- Separates the supply windings of a transformer (up to 480 V) from the 120 V winding laid over them.
- Must pass 2.5 kV between the two, in a coil with 80 K rise at 40 °C ambient.
- Lies on a wound coil 77.6 x 49.0 mm with 7.8 mm corners, between flanges 44.7 mm apart.
- Margins beside the wires: 3.5 mm below, 4 mm above. The surface path round the edge must total at least 7 mm.
- Space is short: at most 0.6 mm of flat build.
- Afterwards the coil is impregnated with varnish.
- One per transformer, 40,000 a year.

The weak place of any such layer is its edge, so the strip runs the full 44.7 mm from flange to flange. A current creeping over the surface must then cross 3.5 mm of margin, the 0.5 mm edge and 4 mm of margin: 8 mm in all.

Three plies of aramid paper and polyester film make up 0.5 mm, inside the 0.6 mm allowed. Several plies mean that a flaw in one is covered by the others. The paper takes up varnish and stands the heat; the film adds electric strength.

The strip is slit to width and wound on by the same machine as the wire, so it needs no tool of its own. It follows the coil's rounded outline and has no holes or slots anywhere. The 2.5 kV test has still to confirm it.

The model, in OpenSCAD:

```openscad
// Barrier.

$fn = 96;

BOBBIN_H = 47.5;
FLANGE_T = 1.4;
WINDING_H = BOBBIN_H - 2 * FLANGE_T;
TUBE_L = 61.8;
TUBE_W = 35.1;
TUBE_R = 1.5;

// Layer thicknesses, from the tube outwards
INNER_PRIMARY = 3.1;
LAYER_INSULATION = 0.1;
OUTER_PRIMARY = 3.1;
BARRIER = 0.5;

// the layers bow in the core's windows, and more at the coil's ends, where the leads cross them
SIDE_BOW = 1.1;
END_BULGE = 1.25;

// The coil's build beneath the barrier.
build_under = INNER_PRIMARY + LAYER_INSULATION + OUTER_PRIMARY;
height = WINDING_H;

// Outline of the coil at that build.
module coil_outline(build) {
    length = TUBE_L + 2 * END_BULGE * build;
    width = TUBE_W + 2 * SIDE_BOW * build;
    radius = TUBE_R + build;

    offset(r = radius)
        square([length - 2 * radius, width - 2 * radius], center = true);
}

linear_extrude(height = height, center = true)
    difference() {
        coil_outline(build_under + BARRIER);
        coil_outline(build_under);
    }
```
